A sealed motor is screwed to the outside of an actuator's gear housing. The joint between them must keep out dust and hose water (IP65), and the seal should go on by hand.

Heights are measured from the housing's flat sealing face, along the motor's axis:
- The flat face reaches out to 38.7 mm diameter.
- Inside it, a round land of 32.6 mm diameter rises 2 mm. The motor's front face is pulled hard against this land by its screws.
- The motor's can is 35.8 mm across, smooth and plated, and runs forward from 2 mm.
- On one side a housing wall stands 19.3 mm from the motor's axis.
- Nothing moves at this joint, and the seal carries none of the motor's load.

The works builds 20,000 actuators a year, with one seal in each.

The motor must sit metal to metal on its land, so the seal has to work in the 2 mm step around it. A soft ring with an inward lip fits there, moulded in TPU, which stretches over the can and stands up to knocks on the outside.

The lip is 2.4 mm thick. Tightening the motor squeezes it by 0.4 mm, or 17%, and the land sets that squeeze however hard the screws are turned. Its 32.8 mm bore slips over the land.

Above the lip, a sleeve grips the can. Its bore is 35.0 mm on a can of 35.8 mm, a stretch of about 2%, so the ring stays on the motor while the fitter offers it up. The sleeve also covers the edge of the joint against a direct jet.

At 38.2 mm across, the ring fits on the flat face. Stretched over the can, the sleeve grows to about 38.9 mm, so it may press lightly on the nearby wall, which a soft ring allows. The sleeve is about 1.5 mm thick, with a slight taper for the mould and a rounded outer edge.

The model, in FreeCAD:

```python
"""Motor collar."""

import FreeCAD as App
import Part
from FreeCAD import Vector

RING_Z = 6.5
LAND_D = 32.6
MOTOR_D = 35.8
MOTOR_Z = 8.5
COLLAR_D, COLLAR_L = 38.2, 6.5


def turned(*profile):
    """Revolves (diameter, z) points about z."""
    points = [Vector(d / 2, 0, z) for d, z in profile]
    section = Part.Face(Part.makePolygon(points + points[:1]))
    return section.revolve(Vector(0, 0, 0), Vector(0, 0, 1), 360)


lip, grip = MOTOR_Z - RING_Z + 0.4, MOTOR_D - 0.8
collar = turned((LAND_D + 0.2, 0), (COLLAR_D, 0), (COLLAR_D - 0.15, COLLAR_L), (grip + 0.1, COLLAR_L), (grip, lip), (LAND_D + 0.2, lip))
top_edges = [e for e in collar.Edges if isinstance(e.Curve, Part.Circle) and abs(e.Curve.Center.z - COLLAR_L) < 1e-4]
collar = collar.makeFillet(0.4, [max(top_edges, key=lambda e: e.Curve.Radius)])

result = collar
Part.show(result)
```
